The output rectifiers of a 100 A supply shed about 10 W through the circuit board's thermal vias into this sink, which lies over them on a soft, heat-conducting pad squeezed to 0.8 mm. Two M3 screws with 5.6 mm heads hold it, 18 mm to the left and right of its centre, passing through 0.8 mm spacers into standoffs. Air at up to 35 °C comes straight from the rear grille and flows forward over the part, at right angles to the line of the screws; along that flow a transformer stands 12.6 mm from the centre, the case's side wall is 23.2 mm to the left, and an insulating film hangs 27.7 mm above the board. Yearly need: 200,000.

With air in one direction and a flat base, an extrusion fits: 6063-T6, sawn to 23 mm and drilled, with no tool beyond the extrusion die. Sawn at that length, it stays 1.1 mm clear of the transformer.

The base is 41.6 mm wide and 3.5 thick, which spreads the heat and bridges the screws without bowing much over the pad. Eight 1 mm fins at 3.9 mm pitch stand in the middle 28.3 mm. The base's ends stay bare, so the screw heads sit 1 mm clear of the outer fins and a driver reaches them from above. The holes are 3.4 mm.

The sink is 22 mm high, so on its spacers it ends about 5 mm below the film.

The fins' sides give 8 × 2 × 18.5 × 23 = 6,800 mm². At an assumed 45 W/m²K that is 0.31 W/K, so 10 W lifts the sink about 33 K. This is to be confirmed by test.

The part in OpenSCAD (millimetres):

```openscad
// Output heat sink.

$fn = 96;

M3_FREE = 3.4;
FIN = 1;

OUTPUT_SINK_LENGTH = 23;
OUTPUT_SINK_WIDTH = 41.6;
OUTPUT_SINK_WEB = 3.5;
OUTPUT_SINK_FINS = 8;
OUTPUT_SINK_PITCH = 3.9;
OUTPUT_SINK_DEPTH = 22;
OUTPUT_HOLES = [[-18, 0], [18, 0]];

eps = 0.01;

module sink() {
    linear_extrude(OUTPUT_SINK_WEB)
        square([OUTPUT_SINK_WIDTH, OUTPUT_SINK_LENGTH], center = true);

    linear_extrude(OUTPUT_SINK_DEPTH)
        for (i = [0 : OUTPUT_SINK_FINS - 1])
            translate([(i - (OUTPUT_SINK_FINS - 1) / 2) * OUTPUT_SINK_PITCH, 0])
                square([FIN, OUTPUT_SINK_LENGTH], center = true);
}

module holes() {
    for (p = OUTPUT_HOLES)
        translate([p[0], p[1], -eps])
            cylinder(h = OUTPUT_SINK_WEB + 2 * eps, d = M3_FREE);
}

difference() {
    sink();
    holes();
}
```
